Each robot carries two hand tools, one on either side of its deck, strapped to a holder. Please design that holder; we need 120 a year.

It is fixed to the ends of two round bars of 14 mm diameter that run across the robot. Their centres are 88 and 108 mm above the deck, one above the other, and each end has an M6 thread. The bars end in one plane, and the holder stands outside it.

The tracks run close by, up to 52 mm above the deck. The front ones also swing upright; above that height they then come within 27 mm of the bars' centres, from ahead. With the arm level, its underside passes 195 mm above the deck. Straps are up to 38 mm wide. A tool weighs 5 kg at most; allow three times its weight for jolts on stairs. It all gets wet and muddy.

A flat plate does this job, so the holder is cut by laser from 6 mm 6061-T6 and tumbled to take off the edges that would chafe a strap.

It reaches from 58 to 182 mm above the deck, which clears the tracks by 6 mm and the arm by 13. It is 26 mm wide with round ends, so an upright track passes 14 mm ahead of it. That track would strike a tool that reaches more than 27 mm ahead of the bars' centres, so tools must be strapped on within that. Two 6.6 mm holes at 88 and 108 mm take the M6 screws; two screws also stop it turning.

The strap goes through an upright slot, 14 mm wide and 54 long. Its straight part is 40 mm, so a 38 mm strap lies flat.

Three times 5 kg is about 150 N. Pulling outward at the slot's middle, 41 mm above the upper screw, it makes 6.2 N m. The section there is 19.4 × 6 mm, which gives 53 MPa, far below yield.

The part in CadQuery (millimetres):

```python
"""Tool holder, drawn lying flat: y is the height above the deck, and the face at z = 0 lies on the bars' ends."""

import cadquery as cq

CLEARANCE = {3: 3.4, 4: 4.5, 5: 5.5, 6: 6.6, 8: 8.4}
RACK_BARS = (88, 108)
HOLDER_W, HOLDER_T, HOLDER_LOW, HOLDER_HIGH = 26, 6, 58, 182

holder = (
    cq.Workplane("XY")
    .pushPoints([(0, (HOLDER_LOW + HOLDER_HIGH) / 2)])
    .slot2D(HOLDER_HIGH - HOLDER_LOW, HOLDER_W, 90)
    .pushPoints([(0, HOLDER_HIGH - 33)])
    .slot2D(54, HOLDER_W - 12, 90)
    .extrude(HOLDER_T)
    .faces(">Z")
    .workplane(origin=(0, 0, HOLDER_T))
    .pushPoints([(0, y) for y in RACK_BARS])
    .hole(CLEARANCE[6])
)

result = holder
```
